A hand lever drives this plunger up and down to pump oil at up to 840 bar. Its datum is the cross pin that joins it to the lever, 7.9 mm in diameter. The lever's two cheeks are 16 mm apart, and a tube welded on top of them dips to 8.5 mm above the pin's centre. The lever rocks from 30° above level to about 20° below.

The plunger runs in a barrel with a 10 mm bore, 52 mm deep and 16 mm outside. The barrel's mouth is 29 mm below the pin at the top of the stroke, and the plunger has to stop on it when the pin is 9 mm above. No oil may pass at full pressure, which loads the plunger with 6.6 kN. Build rate: 3,000 a year.

The stem slides under pressure and the head carries a pin, so I turn both from one 42CrMo4 bar, then grind and hard-chrome the stem.

The stem is 9.96 mm across and reaches 57 mm below the pin. That keeps 28 mm in the barrel at the top of the stroke and stops 4 mm short of its lower end at the bottom. Near the tip, behind a 3 mm land, a groove 4 mm wide holds a 6.5 x 2 O-ring with a backup ring on the side away from the oil.

The head is 14 mm wide, which leaves 1 mm to each cheek and 3 mm of steel beside the middle of the 8 mm pin hole. Its shoulder, 9 mm below the pin, lands on the barrel and ends the stroke. A 2 mm relief under it gives the grinding wheel room to run out. The top is crowned: a square-edged head of the same height would strike the tube as the lever rocks.

The part in CadQuery (millimetres):

```python
"""Plunger. About its pin, which lies along x. The shoulder of its head ends the stroke on the barrel."""

import cadquery as cq

RELIEF_DEPTH = 0.3
PLUNGER_D, PLUNGER_HEAD = 10, 7
PLUNGER_L, PLUNGER_PLAY, PLUNGER_LAND = 57, 0.04, 3
PLUNGER_HEAD_D, PLUNGER_SHOULDER, PLUNGER_CROWN_D, PLUNGER_CROWN_H, PLUNGER_RELIEF_W = 14, 9, 6, 2.5, 2
PLUNGER_GROOVE_D = 6.7
PLUNGER_GROOVE_W = 4
PIVOT_HOLE = 8

outer, root, groove = (PLUNGER_D - PLUNGER_PLAY) / 2, PLUNGER_GROOVE_D / 2, PLUNGER_LAND - PLUNGER_L
head, neck, relief = PLUNGER_HEAD_D / 2, PLUNGER_D / 2 - RELIEF_DEPTH, -PLUNGER_SHOULDER - PLUNGER_RELIEF_W

plunger = (
    cq.Workplane("XZ")
    .polyline([
        (0, -PLUNGER_L), (outer - 0.5, -PLUNGER_L), (outer, 1 - PLUNGER_L), (outer, groove), (root, groove),
        (root, groove + PLUNGER_GROOVE_W), (outer, groove + PLUNGER_GROOVE_W), (outer, relief), (neck, relief),
        (neck, -PLUNGER_SHOULDER), (head, -PLUNGER_SHOULDER), (head, PLUNGER_HEAD - PLUNGER_CROWN_H),
        (PLUNGER_CROWN_D / 2, PLUNGER_HEAD), (0, PLUNGER_HEAD),
    ])
    .close()
    .revolve(360, (0, 0, 0), (0, 1, 0))
)
pivot = cq.Workplane("YZ").circle(PIVOT_HOLE / 2).extrude(PLUNGER_HEAD_D, both=True)

result = plunger.cut(pivot)
```
